The thumb of a prosthetic hand is a hard nylon core, and keys slip off it. It needs a skin that grips, feels soft and can be replaced at the clinic.

Distances run from the knuckle axis toward the tip. The core is 15.9 mm wide and 17.4 high at 20 mm, swells to 17.5 by 17.7 at 52, and ends in a dome at 67. It has no joint of its own. A fixed fairing round the knuckle ends at 9.8 mm, and the skin must not rub on it.

In use the tip presses with up to 14 N. Sweat, light rain and daily handling are normal. Nothing may be glued to the core. Yearly need: 100.

Grip and softness call for a low hardness, so I choose black silicone of about Shore A 20. It is pressed on a mandrel and peeled off, which works because the rubber stretches over the wider end of the thumb.

Without glue, stretch has to hold it. The inside is 0.3 mm smaller than the core all round; on a width of 17.5 mm that is about 3.5%, enough to cling and still easy to pull on. The swelling toward the tip also keeps it from creeping off.

The wall is about 1.35 mm. There is no joint underneath, so nowhere does it need to be thinner to bend. It starts 10.5 mm from the knuckle axis, 0.7 mm clear of the fairing, and closes in a dome at 68 mm. A soft crease runs along each flank; the hollows beside it thin the wall to about 1.1 mm.

The part in build123d (millimetres):

```python
"""Thumb cover."""

import functools
import math
from bisect import bisect
from itertools import accumulate
from build123d import *

MIDDLE_FLEX, END_BEND = 39, 20
MIDDLE_X, MIDDLE_Z = 47, 7.5
COVER_X = 10.5
COVER_WALL = 1.35
COLLAR_X = 2
HINGE_WALL, HINGE_HALF, HINGE_RAMP = 0.7, 12, 5  # fingers only: their skin is thin and stands free round the middle joint
CREASE_AT, CREASE_W, CREASE_DEPTH, DIMPLE_AT, DIMPLE_R = -2, 0.5, 0.3, (5.5, 6), 4.5  # from the end bend
FIRST_ROWS = [(COLLAR_X, 8.9, -8.5, 11, 2.7), (20, 9, -8.5, 11, 2.7), (36, 8.7, -8.3, 10.4, 2.6), (46, 9, -8.6, 10.8, 2.6), (55, 7.8, -7.4, 8.2, 2.5)]
END_ROWS = [(-7, 7.2, -7, 7, 2.4), (-3, 7.1, -6.6, 6.6, 2.4), (1, 8, -6.8, 8.4, 2.5), (6, 7.7, -7.6, 6.4, 2.4), (19, 7.5, -8, 6.4, 2.2)]  # from the end bend
THUMB_ROWS = [*FIRST_ROWS[:2], (36, 9.2, -8.3, 10.6, 2.7), (52, 9.8, -9.2, 10.6, 2.7), (68, 9.8, -9.4, 10.4, 2.6)]
TIP_DOME, THUMB_DOME, SPINE_R, SEAM_SLOPE = 7.5, 9, 16, 0.45
ALONG_Y = Rot(X=-90)


def section(y0, y1, z0, z1, n, seam=0):
    """A closed outline across X: n is 2 for an ellipse and more for a fuller one; seam is the slope of a crease on each flank."""
    turns = [k * math.pi / 8 for k in range(16)]
    reach = [(abs(math.cos(t)) ** n + abs(math.sin(t)) ** n) ** (-1 / n) / 2 for t in turns]
    points = [Vector(0, (y0 + y1) / 2 + (y1 - y0) * r * math.cos(t), (z0 + z1) / 2 + (z1 - z0) * r * math.sin(t)) for t, r in zip(turns, reach)]
    if seam:
        halves = [(points[:9], points[1].Z - points[0].Z), (points[8:] + points[:1], points[0].Z - points[1].Z)]
        return Wire([Edge.make_spline(half, [Vector(0, -seam, s) * step for s in (1, -1)], parameters=list(range(9)), scale=False) for half, step in halves])
    return Wire([Edge.make_spline(points[1:] + points[:1], periodic=True, parameters=list(range(17)))])


def even(rows, count):
    """Rows at even steps, on curves that pass through the given ones without overshoot."""
    steps = [math.hypot(b[0] - a[0], max(abs(v - u) for u, v in zip(a[1:5], b[1:5]))) for a, b in zip(rows, rows[1:])]
    rates = [[(v - u) / h for u, v in zip(a, b)] for a, b, h in zip(rows, rows[1:], steps)]
    slopes = [rates[0], *([2 * p * q / (p + q) if p * q > 0 else 0 for p, q in zip(a, b)] for a, b in zip(rates, rates[1:])), rates[-1]]
    run, out = [0, *accumulate(steps)], []
    for s in (i * run[-1] / (count - 1) for i in range(count)):
        k = min(bisect(run, s), len(steps)) - 1
        t, h = (s - run[k]) / steps[k], steps[k]
        out.append([(1 + 2 * t) * (1 - t) ** 2 * a + t * (1 - t) ** 2 * h * p + t * t * (3 - 2 * t) * b + t * t * (t - 1) * h * q
                    for a, b, p, q in zip(rows[k], rows[k + 1], slopes[k], slopes[k + 1])])
    return out


def laid(rows, dome, wall, count, tip=None):
    """The rows moved in by wall, with the last one closed by a dome that ends at tip."""
    *rows, (end, y0, y1, z0, z1, n) = [(x, y0 + wall, y1 - wall, z0 + wall, z1 - wall, n) for x, y0, y1, z0, z1, n in rows]
    y, z = tip or ((y0 + y1) / 2, (z0 + z1) / 2)
    for turn in map(math.radians, range(0, 85, 7)):
        f = math.cos(turn)
        rows.append((end - dome + (dome - wall) * math.sin(turn), y + (y0 - y) * f, y + (y1 - y) * f, z + (z0 - z) * f, z + (z1 - z) * f, n))
    return even(rows, count)


def spine(s, bends):
    """The place at s along a digit, which bends toward the palm round each (corner, angle)."""
    place, done = Pos(Z=MIDDLE_Z), 0
    for corner, angle in bends:
        leg = SPINE_R * math.tan(math.radians(angle / 2))
        if s <= corner - leg:
            break
        share = min((s - corner + leg) / (2 * leg), 1)
        place = place * Pos(corner - leg - done, 0, -SPINE_R) * Rot(Y=angle * share) * Pos(Z=SPINE_R)
        done = min(s, corner + leg)
    return place * Pos(X=s - done)


def digit_bends(phalanx):
    return [(MIDDLE_X, MIDDLE_FLEX), (MIDDLE_X + phalanx, END_BEND)] if phalanx else []


def digit_rows(phalanx, wall, count):
    rows = FIRST_ROWS + [(MIDDLE_X + phalanx + s, *rest) for s, *rest in END_ROWS] if phalanx else THUMB_ROWS
    return laid([(s, -half, half, z0, z1, n) for s, half, z0, z1, n in rows], TIP_DOME if phalanx else THUMB_DOME, wall, count)


@functools.cache
def digit_body(phalanx, wall=0, relief=0):
    """A covered finger with that middle phalanx, or the thumb if it has none, less wall all round; round the middle joint the wall is thinner by relief."""
    sections = []
    for s, y0, y1, z0, z1, n in digit_rows(phalanx, wall, 48 if phalanx else 32):
        ramp = min(max((abs(s - MIDDLE_X) - HINGE_HALF) / HINGE_RAMP, 0), 1)
        out = relief * (1 + math.cos(math.pi * ramp)) / 2
        sections.append(spine(s, digit_bends(phalanx)) * section(y0 - out, y1 + out, z0 - out, z1 + out, n, SEAM_SLOPE if relief or not wall else 0))
    return Solid.make_loft(sections)


@functools.cache
def cover_outside(phalanx):
    """A finger has a crease round its end joint, and a dimple on the back beyond it."""
    with BuildPart() as part:
        add(digit_body(phalanx))
        if phalanx:
            s, *root = min(digit_rows(phalanx, CREASE_DEPTH, 400), key=lambda row: abs(row[0] - MIDDLE_X - phalanx - CREASE_AT))
            ring = Face(Wire.make_circle(11, Plane.YZ)) - Face(section(*root))
            add(spine(s, digit_bends(phalanx)) * Solid.extrude(ring.face(), (CREASE_W, 0, 0)), mode=Mode.SUBTRACT)
            with Locations(spine(MIDDLE_X + phalanx + DIMPLE_AT[0], digit_bends(phalanx)) * Pos(Z=DIMPLE_AT[1] + DIMPLE_R) * ALONG_Y):
                Cylinder(DIMPLE_R, 20, mode=Mode.SUBTRACT)
    return part.solid()


def cover_inside(phalanx):
    return digit_body(phalanx, COVER_WALL, COVER_WALL - HINGE_WALL if phalanx else 0)


phalanx = None

with BuildPart() as part:
    add(cover_outside(phalanx))
    split(bisect_by=Plane.YZ.offset(COVER_X))
    add(cover_inside(phalanx), mode=Mode.SUBTRACT)

result = part.part
```
